Over the upper cable terminals of a three-pole, 690 V fuse switch goes a removable cover that keeps fingers off, separates the phases and lets hot arc gas out away from the operator. Measured from the fuses' middle and the mounting plate, the base is 182 mm wide, ends 117 mm out and has a shelf 69 mm up from 91 mm outward, with 0.6 mm barbs on its 2 mm partitions, 28.5 mm each side of the centre, and a floor whose underside is 6.5 mm up; the terminal screws reach 68.5 mm. Three cables of 35 to 150 mm², 57 mm apart, leave with their centres 21 to 26 mm up, and 30,000 covers a year are needed.

The cover must slide on lengthwise past wired terminals, so it is open at the back and drawn along its length in the mould. PA6-GF30 V0 lets it spring over the base's barbs, for which it has shallow recesses; two notches let a screwdriver wedge it off again.

Walls are about 2.5 mm. Barriers 2 to 3 mm thick continue the base's partitions, and their toes reach under its floor, so the cover cannot tip outward. As drawn, however, the barriers stop 62 mm up, about 7 mm short of the roof, along the 38 mm from the base to the step in the roof. Arc gas can cross there and flash over between phases, so the barriers' top must be raised from 62 to 70 mm, into the roof, before the cover is made. It reaches 164 mm, 47 mm past the base, which gives the gas room to spread before it meets the end wall. Six slots of 14 x 3 mm per pole let it out there.

Each cable has two nested break-outs, on radii of 8 and 14 mm, outlined by 1.6 mm slits, so the fitter opens only what the cable needs.

CAD program (CadQuery, mm):

```python
"""Upper cover."""

from math import copysign, cos, radians, sin, tan
import cadquery as cq

HALF = 91
WALL = 2.5
THIN = 2
ROUND = 1
DRAFT = 0.5
PLAY = 0.3
SEAM = 0.2
SNUG = 0.1
BARB = 0.6
LEAN = tan(radians(DRAFT))
PITCH = 57
POLES, BETWEEN = (-PITCH, 0, PITCH), (-PITCH / 2, PITCH / 2)
BASE_END = 117
RIM = 72
SHELF_Y = 91
SHELF_Z = 69
FLOOR = (6.5, 9)
UPPER_END = 164
STEP_L = 6
STEP_Z = 63
COVER_CHAMFER = 2
TABS, TAB_Z, TAB_H = ((26, 12), (78.5, 3)), 24, 5
BREAKOUT_RS, BREAKOUT_Z, SLIT, LOUVRE, LOUVRE_Z = (8, 14), 27, 1.6, (14, 3), 51  # pattern of the end walls
TOE_Y, CATCH_Y, CATCH_W, PRY_W, PRY_L = 109, (96, 100), 4, 7, 1.5


def pad_along(width, ys, zs, at=(0,)):
    """A rectangle at the first Y, extruded with draft to the second."""
    length = ys[1] - ys[0]
    plane = cq.Plane(origin=(0, ys[0], 0), xDir=(0, 0, 1), normal=(0, copysign(1, length), 0))
    return (
        cq.Workplane(plane)
        .pushPoints([(sum(zs) / 2, x) for x in at])
        .rect(zs[1] - zs[0], width)
        .extrude(abs(length), taper=DRAFT)
    )


def across(corners, width, middle=0):
    """A polygon in Y and Z, extruded over a span of X."""
    return cq.Workplane("YZ", origin=(middle - width / 2, 0, 0)).polyline(corners).close().extrude(width)


def cover_room(end):
    """The inside of a terminal cover, and a notch before each catch, where a screwdriver wedges it off."""
    root = end - WALL
    step = root - STEP_L
    taper = (root - BASE_END) * LEAN

    def is_rounded(edge):
        """The outside edges of the room, beyond the base and above its open underside."""
        c = edge.Center()
        if c.y < BASE_END:
            return False
        return (
            c.z > STEP_Z
            or (c.y > step - 0.1 and c.z > STEP_Z - THIN)
            or (c.y > step + 0.1 and c.z > THIN)
        )

    room = pad_along(2 * (HALF - WALL), (SHELF_Y, step), (-THIN, SHELF_Z))
    room = room.union(pad_along(2 * (HALF - WALL), (SHELF_Y, root), (-THIN, STEP_Z - THIN)))
    # Phase barriers
    room = room.cut(pad_along(THIN + 2 * taper, (root, BASE_END + SEAM), (1, STEP_Z - 1), BETWEEN))
    room = room.edges().filter(is_rounded).fillet(ROUND)
    # The side walls follow the base's leaning end, and the barriers' toes reach under its floor
    seam = BASE_END + SEAM - SHELF_Z * LEAN
    room = room.union(across(
        [(SHELF_Y, 0), (SHELF_Y, SHELF_Z), (seam, SHELF_Z - (seam - SHELF_Y) * LEAN), (BASE_END + SEAM, 0)],
        2 * (HALF + WALL),
    ))
    room = room.cut(pad_along(THIN + 2 * taper, (root, TOE_Y), (1, FLOOR[0] - SNUG + taper), BETWEEN))
    for x in BETWEEN:
        room = room.union(across(
            [(SHELF_Y, SHELF_Z - 0.5), (SHELF_Y + 2 * PRY_L, SHELF_Z - 0.5), (SHELF_Y + PRY_L, SHELF_Z + PRY_L),
             (SHELF_Y + PRY_L, RIM), (SHELF_Y, RIM + 1)],
            PRY_W, x,
        ))
    return room


def shell_block(top, reach):
    """The outside of the cover up to one height, with chamfered top corners."""
    low, narrow = top - COVER_CHAMFER, HALF - COVER_CHAMFER
    return (
        cq.Workplane("ZX", origin=(0, SHELF_Y, 0))
        .polyline([(0, -HALF), (low, -HALF), (top, -narrow), (top, narrow), (low, HALF), (0, HALF)])
        .close()
        .extrude(reach - SHELF_Y, taper=DRAFT)
    )


end = UPPER_END

cover = shell_block(SHELF_Z + WALL, end - STEP_L).union(shell_block(STEP_Z + PLAY, end))
cover = cover.edges(
    cq.selectors.BoxSelector((-HALF, end - STEP_L - 0.1, 0), (HALF, end - STEP_L + 0.1, STEP_Z + PLAY))
).fillet(ROUND)
cover = cover.cut(cover_room(end))

# Recesses for the barbs on the base's partitions, and the tabs on the end wall
recesses = (
    cq.Workplane("XY", origin=(0, 0, SHELF_Z - 1))
    .pushPoints([(x, sum(CATCH_Y) / 2) for x in BETWEEN])
    .rect(CATCH_W, CATCH_Y[1] - CATCH_Y[0] + 2 * SNUG)
    .extrude(1 + BARB + SNUG, taper=DRAFT)
)
cover = cover.cut(recesses)
for x, width in TABS:
    cover = cover.union(
        pad_along(width, (end, end + TAB_H), (TAB_Z - THIN / 2, TAB_Z + THIN / 2), (-x, x))
    )


def on_arch(radius, angle):
    """A point on an arch of the cable break-outs, at an angle in radians."""
    return radius * cos(angle), BREAKOUT_Z + radius * sin(angle)


# Cable break-outs in two sizes, and vents
openings = cq.Workplane("XZ", origin=(0, end, 0))
for radius in BREAKOUT_RS:
    bridge = SLIT / radius
    first, middle, last = bridge, radians(45), radians(90) - bridge
    outer, inner = radius + SLIT / 2, radius - SLIT / 2
    openings = (
        openings.moveTo(*on_arch(outer, first))
        .threePointArc(on_arch(outer, middle), on_arch(outer, last))
        .tangentArcPoint(on_arch(inner, last), relative=False)
        .threePointArc(on_arch(inner, middle), on_arch(inner, first))
        .tangentArcPoint(on_arch(outer, first), relative=False)
        .close()
        .pushPoints([(radius, (BREAKOUT_Z + SLIT) / 2)])
        .slot2D(BREAKOUT_Z - 2 * SLIT, SLIT, 90)
    )
openings = openings.extrude(WALL).mirror("YZ", union=True)
louvres = (
    cq.Workplane("XZ", origin=(0, end, LOUVRE_Z))
    .rarray(LOUVRE[0] + WALL, 2 * LOUVRE[1], 3, 2)
    .slot2D(*LOUVRE)
    .extrude(WALL)
)
openings = openings.union(louvres)
for x in POLES:
    cover = cover.cut(openings.translate((x, 0, 0)))

result = cover
```
